Please design the floor of a bench-top milk centrifuge. It closes the motor housing from below and carries the machine on three legs. Datum: the top face, 29 mm above the bench; 90 degrees is the back.

- Housing: outside diameter 161, bore 156 at its foot. Three 2.9 mm screws enter it from below at radius 75.5, at 90, 210 and 330 degrees. A cable gland's nut needs free room inside the wall at 60 degrees.
- Circuit board: 96 x 52, on four 2.9 mm screws at 86 x 42, centred 31 in front of the axis, underside 8 above the datum.
- Feet: a rubber sole 3 thick under each leg, with a 7.8 mm socket at radius 85.5, from 14 to 22 below the datum. A 4 mm bench screw passes down through each.

The whole machine with a full bowl weighs 165 N, for ten minutes at a time. The motor's fan needs air through this piece, and milk may drip on it. 10,000 a year.

Three legs share 165 N, so each carries 55 N outside the housing's wall. I mould the base in flame-retardant ABS, as a 2.5 mm plate with a skirt 10 deep. The skirt is also 2.5 thick and runs on through the hollow legs, so the load doesn't hang on the plate alone.

Each leg widens from 56 to 62 toward the bench and reaches radius 98. Inside it stands a hollow post, 8.5 across at its end, which the foot's 7.8 socket grips. Its bore, 4.5 at the top and 5.1 at the end, passes the bench screw, and a small web ties it to the skirt.

A rim 2 high, 154.2 across, centres the housing with 0.9 of play a side. It is interrupted at the screws and at the gland. Air passes through 26 slots, 3 wide, all in the back half, clear of the board. They run straight through the plate, so the mould's core can shut them off without slides. Four posts, 8 high, carry the board.

The model, in FreeCAD:

```python
"""Base."""

import math

import FreeCAD as App
import Part
from FreeCAD import Vector

WALL = 2.5
BASE_R = 80.5
BASE_H = 10
SKIRT_T = 2.5
LEG_ANGLE, LEG_H, LEG_CORNER, LEG_TOP, LEG_END = 90, 26, 10, (92, 56), (98, 62)  # reach and width, at the top and at the end
LEG_ROOT, GUSSET_TOP, GUSSET_END = 60, 75, 86
FOOT_AT = 85.5
POST_D = 9
POST_H = 22
BENCH_HOLE = 4.5  # for the 4 mm screws that hold it to the bench in use
VENT_W, VENT_ARC, VENT_RINGS = 3, 160, ((24, 16, 9), (52, 26, 17))  # radius, length and count of the air slots, clear of the board
BASE_SCREW_AT = 75.5
SCREW_HOLE = 3.3
SCREW_PILOT = 2.3
BOSS_D = 6.4
HOUSING_R = 80.5
GLAND_ANGLE = 60
BOARD_Y = -31
BOARD_POST_H = 8
BOARD_SCREWS = (86, 42)

ORIGIN = Vector(0, 0, 0)
Z = Vector(0, 0, 1)


def outline(*points):
    """A closed outline through corners (x, z)."""
    corners = [Vector(x, 0, z) for x, z in points]
    return Part.Face(Part.makePolygon(corners + corners[:1]))


def polar(shape, radius, angle):
    return shape.translated(Vector(radius, 0, 0)).rotated(ORIGIN, Z, angle)


def three(shape, radius):
    return [polar(shape, radius, LEG_ANGLE + 120 * i) for i in range(3)]


def cone(bottom, top, height):
    """A cone that hangs down from the origin."""
    return Part.makeCone(bottom, top, height, Vector(0, 0, -height))


def line(start, end):
    return Part.LineSegment(start, end).toShape()


def arc(start, middle, end):
    return Part.Arc(start, middle, end).toShape()


def leg_section(reach, width, z, inset):
    x0, x1, y = LEG_ROOT - inset, reach - inset, width / 2 - inset
    r = LEG_CORNER - inset
    m = r * (1 - math.sqrt(0.5))
    a, b = Vector(x0, -y, z), Vector(x1 - r, -y, z)
    c, d = Vector(x1, -y + r, z), Vector(x1, y - r, z)
    e, f = Vector(x1 - r, y, z), Vector(x0, y, z)
    return Part.Wire([
        line(a, b),
        arc(b, Vector(x1 - m, -y + m, z), c),
        line(c, d),
        arc(d, Vector(x1 - m, y - m, z), e),
        line(e, f),
        line(f, a),
    ])


def leg_body(inset=0):
    """The outside of a leg, or with an inset the hollow in it."""
    top = leg_section(*LEG_TOP, 0, inset)
    end = leg_section(*LEG_END, -LEG_H, inset)
    body = Part.makeLoft([top, end], True)
    if inset:
        body = body.cut(Part.makeBox(300, 300, 2 * WALL, Vector(-150, -150, -WALL)))
    return body


def slot(length, width, depth):
    """A slot along x that goes down from the origin."""
    r = width / 2
    x = length / 2 - r
    wire = Part.Wire([
        line(Vector(-x, -r, 0), Vector(x, -r, 0)),
        arc(Vector(x, -r, 0), Vector(x + r, 0, 0), Vector(x, r, 0)),
        line(Vector(x, r, 0), Vector(-x, r, 0)),
        arc(Vector(-x, r, 0), Vector(-x - r, 0, 0), Vector(-x, -r, 0)),
    ])
    return Part.Face(wire).extrude(Vector(0, 0, -depth))


gusset = outline((0, -BASE_H), (GUSSET_TOP, -BASE_H), (GUSSET_END, -LEG_H), (0, -LEG_H))
gusset = gusset.translated(Vector(0, -LEG_END[1], 0)).extrude(Vector(0, 2 * LEG_END[1], 0))
leg = (
    leg_body()
    .cut(gusset)
    .cut(Part.makeCylinder(BASE_R - 1, LEG_H, Vector(0, 0, -LEG_H)))
    .cut(leg_body(SKIRT_T))
)
# the skirt runs on through the leg, and this web ties it to the post
web = Part.makeBox(3, 4, BASE_H - 1, Vector(FOOT_AT - POST_D / 2 - 1.5, -2, -(BASE_H - 1)))
leg = leg.fuse(web).removeSplitter()

post = outline(
    (BENCH_HOLE / 2, -1), (POST_D / 2, -1), (POST_D / 2 - 0.25, -POST_H), (BENCH_HOLE / 2, -POST_H)
).revolve(ORIGIN, Z, 360)

inside = BASE_R - SKIRT_T
base = outline(
    (0, 0), (BASE_R - 0.2, 0), (BASE_R, -BASE_H), (inside + 0.2, -BASE_H), (inside, -WALL), (0, -WALL)
).revolve(ORIGIN, Z, 360)
corner = min(base.Edges, key=lambda edge: edge.CenterOfMass.distanceToPoint(Vector(0, 0, -WALL)))
base = base.makeFillet(0.5, [corner])

base = base.fuse(three(leg, 0)).removeSplitter()
base = base.fuse(three(post, FOOT_AT)).removeSplitter()
base = base.cut(three(cone(BENCH_HOLE / 2 + 0.3, BENCH_HOLE / 2, POST_H), FOOT_AT))
# room for the screws' heads
head = cone(BOSS_D / 2 + 0.2, BOSS_D / 2, BASE_H).translated(Vector(0, 0, -WALL))
base = base.cut(three(head, BASE_SCREW_AT))

# a low rim centres the housing
rim = (
    Part.makeCylinder(HOUSING_R - WALL - 0.9, 2)
    .cut(Part.makeCylinder(HOUSING_R - WALL - 2.4, 2))
    .cut(three(Part.makeCylinder(BOSS_D, 2), BASE_SCREW_AT))
    .cut(polar(Part.makeCylinder(18, 2), HOUSING_R, GLAND_ANGLE))
)
base = base.fuse(rim).removeSplitter()

for radius, length, count in VENT_RINGS:
    vent = slot(length, VENT_W, WALL)
    start, step = LEG_ANGLE - VENT_ARC / 2, VENT_ARC / (count - 1)
    base = base.cut([polar(vent, radius, start + i * step) for i in range(count)])
base = base.cut(three(Part.makeCylinder(SCREW_HOLE / 2, WALL, Vector(0, 0, -WALL)), BASE_SCREW_AT))

# posts of the speed board
board = [
    Vector(x * BOARD_SCREWS[0] / 2, BOARD_Y + y * BOARD_SCREWS[1] / 2, BOARD_POST_H)
    for x in (-1, 1)
    for y in (-1, 1)
]
board_post = cone(BOSS_D / 2, BOSS_D / 2 - 0.15, BOARD_POST_H)
pilot = cone(SCREW_PILOT / 2 - 0.1, SCREW_PILOT / 2, BOARD_POST_H + 0.6)
base = base.fuse([board_post.translated(at) for at in board])
base = base.cut([pilot.translated(at) for at in board])

result = base.removeSplitter()
Part.show(result)
```
